A lift truck's chain sheaves hang under a thick steel cross-plate that rises with the mast. Each sheave turns on a 20 mm pin held by a pair of lugs, one on each side, with 30.4 between their inner faces. I need that lug.

The pin's axis is 59 below the cross-plate, from which the lug hangs. Both runs of chain pull the sheave down, which puts 7.8 kN on each lug, repeated at every lift. With the mast lowered, a fixed beam lies 57 below the pin's axis. The two pin holes of a pair must line up well enough for the pin to slide in by hand. Indoors and dry. 400 a year.

The lug is a short hanger in tension, welded at its top. I cut it by laser from 12.7 mm S355.

The pin presses on its hole with 7,800 / (20 x 12.7) = 31 MPa. At the pin's axis the lug is 59 wide, so 39 remains beside the hole and carries 16 MPa. These are low figures, which suits a welded part that is loaded at every lift.

It widens to 76 at the cross-plate, to give the weld length. The lower corners have a radius of 22, and the foot ends 26 below the axis, 31 clear of the fixed beam.

The hole is reamed to 20 after both lugs of a pair are welded on. Welding pulls them slightly, and holes finished beforehand wouldn't stay in line. The laser therefore cuts it at 19, as the program draws it: a hole cut at 20 would leave the reamer nothing to cut.

The part in FreeCAD (millimetres):

```python
"""Sheave lug."""

import FreeCAD as App
import Part
from FreeCAD import Vector

T13 = 12.7
INNER_Z = (60, 1905)
SHEAVE_Z = 1846
SHEAVE_PIN = 20

high = INNER_Z[1] - SHEAVE_Z
corners = [Vector(-38, high, 0), Vector(-26, -26, 0), Vector(26, -26, 0), Vector(38, high, 0)]
part = Part.Face(Part.makePolygon(corners + corners[:1])).extrude(Vector(0, 0, T13))

# the two upright edges at the lower end
lower = [e for e in part.Edges if abs(e.CenterOfMass.z - T13 / 2) < 0.01 and e.CenterOfMass.y < 0]
part = part.makeFillet(22, lower)

# reamed to the pin's size after both lugs of a pair are welded on
part = part.cut(Part.makeCylinder((SHEAVE_PIN - 1) / 2, T13 + 2, Vector(0, 0, -1)))

result = part
Part.show(result)
```
